The pilot turns a toy quadcopter on by pressing its back. A switch lies below the roof, and this piece carries the finger's push down to it.

Heights count from the underside of the roof's pad, upward.

- The hole in the roof is 6.3 mm across at the pad and widens slightly upward; the outer skin is at +3.0 mm.
- The pad round the hole is 8.6 mm across.
- The switch's plunger is 3.2 mm across at its tip, thickening downward to 3.5 mm. Its tip stands at +1.7 mm, in line with the hole.
- The switch needs 1.6 N and moves 0.25 mm.
- The switch's body begins at −3.3 mm.
- The piece must not fall out when the aircraft is upside down, nor hold the switch pressed.
- 200,000 a year.

With only 0.25 mm of travel, the height matters most. I let the button rest on the plunger itself: a blind bore, 3.6 to 3.7 mm wide and 3.1 mm deep, slips over the tip and centres it.

The 6 mm stem leaves 0.15 mm a side in the hole. Below it an 8.4 mm flange, 1.1 mm thick, is too wide to pass and keeps the button in. At rest the flange hangs 0.3 mm under the pad, so the roof can never push the switch down. The top then stands about 0.5 mm proud of the skin, and still 0.25 mm when pressed.

It is a plain round shape in ABS, injection moulded without slides. The gate is at the flange, where the roof hides its mark.

The part in CadQuery (millimetres):

```python
"""Power button. About the top of its flange. It rides on the switch, which at rest holds this origin 0.3 mm below the underside of the roof's pad."""

import cadquery as cq

BUTTON_D = 6

r = BUTTON_D / 2

# (radius, height) corners, with the rim of the top rounded
profile = (
    cq.Sketch()
    .polygon([
        (0, 3.8), (r - 0.05, 3.7), (r, 0), (r + 1.2, 0), (r + 1.2, -1.1),
        (1.85, -1.1), (1.8, 2), (0, 2), (0, 3.8),
    ])
    .vertices(">>Y[-2]")
    .fillet(0.4)
    .reset()
)

result = cq.Workplane("XZ").placeSketch(profile).revolve(360, (0, 0, 0), (0, 1, 0))
```
